Job: join an amplifier's main board, its upper board and its heat sink to the front plate, and lead heat to that plate.

- Datum: x = 0 on a line 3 mm inside the main board's left edge, positive towards the board's middle; y = 0 at the plate's back; z = 0 on the board's top.
- Plate, 1.5 mm thick: Ø3.6 holes at z 4.6 and 17.1, for M3 × 6 screws.
- Main board, 1.6 mm thick: Ø3.6 holes at y 18, 60 and 103, for the same screws.
- Upper board: underside at z 30.4, on 10 mm spacers with 6 mm M3 studs at y 13 and 33.
- Heat sink: flat side at x = 3, y 38 to 62, M3 thread at y 50, z 10.85. It passes on up to 3.7 W.
- Room: nothing beyond x = −4 or y 116.
- Load: 20 N along y at z 26.8, from a plug.
- 50,000 a year.

Heat and threads both point to aluminium. In 6063-T6 a bar can be extruded to a constant section, sawn, drilled and tapped, with no further tool.

The spacers leave 30.4 − 10 = 20.4 mm of height. The bar is 6 mm wide, centred on the screw line, and 107 mm long, which leaves 4 mm beyond the centre of the last board screw.

A channel 6.5 mm high runs along the outer side and leaves a 1.4 mm web against the heat sink. The sink's screw passes through a 3.6 mm hole in that web, and its head lies inside the channel, within the bar's width. The threads for board and spacers run through into the channel, so none of them is blind.

The two end holes are blind, with 6 mm of thread. The plug's 20 N acts 16 mm above their middle. That puts about 20 × 16 / 12.5 + 10 = 36 N on the upper screw, which is little for M3.

From the sink to the plate, 38 mm of 92 mm² section adds about 2 K/W.

The model, in CadQuery:

```python
"""Left bracket."""

import cadquery as cq

SCREW_X, SCREW_ZS = 46, (25.6, 38.1)
M3 = 3
M3_PITCH = 0.5
M3_CLEAR = 3.6
TAP_DEPTH, DRILL_DEPTH = 6, 7  # blind M3 holes
MAIN_TOP = 21
PLAYER_Z = 51.4
MAIN_YS, PLAYER_YS = (18, 60, 103), (13, 33)
SPACER_L = 10
BRACKET_W, BRACKET_H, BRACKET_L, EXTRUSION_R = 6, PLAYER_Z - SPACER_L - MAIN_TOP, 107, 0.4
CHANNEL_Z, CHANNEL_H, WEB_T = sum(SCREW_ZS) / 2 - MAIN_TOP, 6.5, 1.4
BRACKET_X = SCREW_X - BRACKET_W / 2  # their inner faces
SINK_W = 36
SINK_AT = (SINK_W / 2 - BRACKET_X, 50)
UP, DOWN = 1, -1


def make_right_bracket():
    """A bar with a channel along its outer side, into which the boards' holes are tapped through; x = 0 is the line of its screws."""
    bracket = (
        cq.Workplane("XZ")
        .rect(BRACKET_W, BRACKET_H, centered=(True, False))
        .extrude(-BRACKET_L)
        .moveTo(WEB_T, CHANNEL_Z)
        .rect(BRACKET_W, CHANNEL_H)
        .cutBlind(-BRACKET_L)
        .edges("|Y")
        .fillet(EXTRUSION_R)
        .pushPoints([(0, z - MAIN_TOP) for z in SCREW_ZS])
        .cboreHole(M3 - M3_PITCH, M3, TAP_DEPTH, DRILL_DEPTH)
    )
    for ys, way in ((MAIN_YS, DOWN), (PLAYER_YS, UP)):
        holes = (
            cq.Workplane("XY", origin=(0, 0, CHANNEL_Z))
            .pushPoints([(0, y) for y in ys])
            .circle(M3 / 2)
            .extrude(way * BRACKET_H)
        )
        bracket = bracket.cut(holes)
    return bracket


sink_hole = (
    cq.Workplane("YZ")
    .moveTo(SINK_AT[1], CHANNEL_Z)
    .circle(M3_CLEAR / 2)
    .extrude(BRACKET_W)
)

result = make_right_bracket().mirror("YZ").cut(sink_hole)
```
